This frame joins a contactor's contact base to its magnet. Sizes are in mm; the datum is the middle of the base's top face, 82×69, with heights outward.

- Base: 3.8 holes, 14 deep, at (34.5, 44) and (−34.5, −44). A loose arc shield, 75.4×62.4×1, lies on it.
- Return springs: 8 outside, 6.8 inside, at (±28.5, 0), seats at height 6, 5.2 N each.
- Armature: 20×58, with a 27.1×10.6 yoke. It slides 5.5 through the middle and needs guiding.
- Bobbin: 48×41.2, foot at 21. Its flange reaches y −33.5, underside at 52.2, and takes a screwdriver's push at x ±19.5.
- Auxiliary contact: 10.6 wide at x −32.3, from 21 to 58, leaving through the upper side; 9.8 locating hole at (−34.5, 14), 3×8 plunger at (−35, 0).
- Cover: lands at 58, screwed at (±34.5, 14).

Arcs burn below; the coil warms it. 4,000 a year.

With arcs below and a warm coil above, I want a material that does not melt: BMC, compression moulded. It is brittle, so the side walls are 2.5 to 3.1 mm thick and screws hold the piece, not snaps.

A 3 mm deck divides it. The mould's halves meet there, so the openings through the deck need no slides. The armature's opening leaves 0.26 mm at each end at its tightest, which keeps the poles in line. It widens in the middle for the yoke. A 2 mm rim nests the bobbin.

Two posts hang from the deck to seat the return springs, with 6 mm spigots inside the coils. Four ribs end 0.1 mm above the arc shield, so it cannot lift.

Notches in the lower wall stop at 52 mm, 0.2 mm under the bobbin's flange. The wall then takes the screwdriver's push, and the flange hardly bends.

The left post for the cover's screw is 9.5 mm at its root. It passes through the auxiliary contact and locates it.

The part in FreeCAD (millimetres):

```python
"""Magnet housing. The base's top face, height 0 in the brief, is at z = 38 here."""

import math

import FreeCAD as App
import Part
from FreeCAD import Vector

CENTRE = [(0, 0)]
DRAFT, GUIDE_DRAFT = 1, 0.5


def corners(x, y):
    return [(-x, y), (x, y), (x, -y), (-x, -y)]


FRAME_W = 82
FRAME_H = 69
BASE_TOP = 38
HOUSING_TOP = 96
POLE_PITCH = 19
EAR_X, EAR_TOP = 34.5, 50.5
EARS = [(EAR_X, 44), (-EAR_X, -44)]
FRONT_SCREWS = [(-EAR_X, 14), (EAR_X, 14)]
CARRIER_W = 12
SHIELD_T = 1
RETURNS, RETURN_SEAT = [(-28.5, 0), (28.5, 0)], 44
STACK = 20
CORE_L = 58
CORE_BACK = 8
STACK_ROOM = STACK + 1  # takes a stack with one sheet too many
MAGNET_TOP = 100
DECK_UNDER = 56
DECK_Z = 59
BOBBIN_W, BOBBIN_H, BOBBIN_FLANGE, BOBBIN_TOP = 48, 41.2, 2, MAGNET_TOP - CORE_BACK
COIL_HIGH = BOBBIN_TOP - BOBBIN_FLANGE
COIL_SCREW_X = 19.5
COIL_SCREW_Y = -28
COIL_SCREWS = [(-COIL_SCREW_X, COIL_SCREW_Y), (COIL_SCREW_X, COIL_SCREW_Y)]
COIL_NOTCHES = [(x, -FRAME_H / 2) for x, _ in COIL_SCREWS]
INDICATOR_AT = (-35, 0)
AUX_X = -32.3


def outline(w, h, r, z):
    """A rectangle around the z axis, with corner radius r."""
    x, y = w / 2 - r, h / 2 - r
    if not r:
        points = [Vector(px, py, z) for px, py in corners(x, y)]
        return Part.makePolygon(points + points[:1])
    up = Vector(0, 0, 1)
    return Part.Wire([
        Part.makeCircle(r, Vector(x, y, z), up, 0, 90),
        Part.makeLine(Vector(x, y + r, z), Vector(-x, y + r, z)),
        Part.makeCircle(r, Vector(-x, y, z), up, 90, 180),
        Part.makeLine(Vector(-x - r, y, z), Vector(-x - r, -y, z)),
        Part.makeCircle(r, Vector(-x, -y, z), up, 180, 270),
        Part.makeLine(Vector(-x, -y - r, z), Vector(x, -y - r, z)),
        Part.makeCircle(r, Vector(x, -y, z), up, 270, 360),
        Part.makeLine(Vector(x + r, -y, z), Vector(x + r, y, z)),
    ])


def slab(w, h, z0, z1, at=CENTRE, r=0, draft=DRAFT):
    """Rectangular blocks from z0 to z1, narrowing by the draft, at each place."""
    inset = abs(z1 - z0) * math.tan(math.radians(draft))
    end = outline(w - 2 * inset, h - 2 * inset, r - inset if r else 0, z1)
    solid = Part.makeLoft([outline(w, h, r, z0), end], True, True)
    return [solid.translated(Vector(x, y, 0)) for x, y in at]


def post(d, z0, z1, at=CENTRE, draft=DRAFT):
    """Round posts from z0 to z1, narrowing by the draft, at each place."""
    height = abs(z1 - z0)
    r_end = d / 2 - height * math.tan(math.radians(draft))
    return [Part.makeCone(d / 2, r_end, height, Vector(x, y, z0), Vector(0, 0, z1 - z0)) for x, y in at]


def ears(part, points, z0, z1, hole=4.8):
    """Screw ears that run back into the frame."""
    at = [(x - math.copysign(1, x), y - math.copysign(6, y)) for x, y in points]
    part = part.fuse(slab(14, 22, z0, z1, at, r=3, draft=GUIDE_DRAFT))
    return part.cut(post(hole, z1, z0, points))


part = slab(FRAME_W, FRAME_H, BASE_TOP, HOUSING_TOP, r=2.5, draft=GUIDE_DRAFT)[0]
part = ears(part, EARS, BASE_TOP, EAR_TOP)
part = part.cut(slab(FRAME_W - 6, FRAME_H - 6, BASE_TOP, DECK_UNDER, r=1, draft=GUIDE_DRAFT))
part = part.cut(slab(FRAME_W - 6, FRAME_H - 6, HOUSING_TOP, DECK_Z, r=1, draft=GUIDE_DRAFT))
part = part.fuse(slab(BOBBIN_W + 5, BOBBIN_H + 5, DECK_Z, DECK_Z + 2))  # bobbin nest
part = part.cut(slab(BOBBIN_W + 0.4, BOBBIN_H + 0.4, DECK_Z + 2, DECK_Z))
part = part.cut(slab(STACK_ROOM, CORE_L + 0.7, DECK_Z + 2, DECK_UNDER))  # armature guide
part = part.cut(slab(STACK + 9, CARRIER_W, DECK_Z, DECK_UNDER))
part = part.fuse(slab(3, 6, DECK_UNDER, BASE_TOP + SHIELD_T + 0.1, corners(POLE_PITCH, FRAME_H / 2 - 5), draft=GUIDE_DRAFT))  # hold the arc shield down
part = part.fuse(post(8.6, DECK_UNDER, RETURN_SEAT, RETURNS))
part = part.fuse(post(6, RETURN_SEAT, RETURN_SEAT - 3, RETURNS))
part = part.fuse(post(9.5, DECK_Z, HOUSING_TOP, FRONT_SCREWS, GUIDE_DRAFT))
part = part.cut(post(3.8, HOUSING_TOP, HOUSING_TOP - 13, FRONT_SCREWS))
part = part.cut(slab(14, 10, HOUSING_TOP, COIL_HIGH, COIL_NOTCHES))  # backs the coil terminals against the screwdriver
part = part.cut(slab(11.8, 12, HOUSING_TOP, DECK_Z, [(AUX_X, FRAME_H / 2)], draft=GUIDE_DRAFT))
part = part.cut(slab(3.8, 8.8, DECK_Z, DECK_UNDER, [INDICATOR_AT]))

result = part.removeSplitter()
Part.show(result)
```
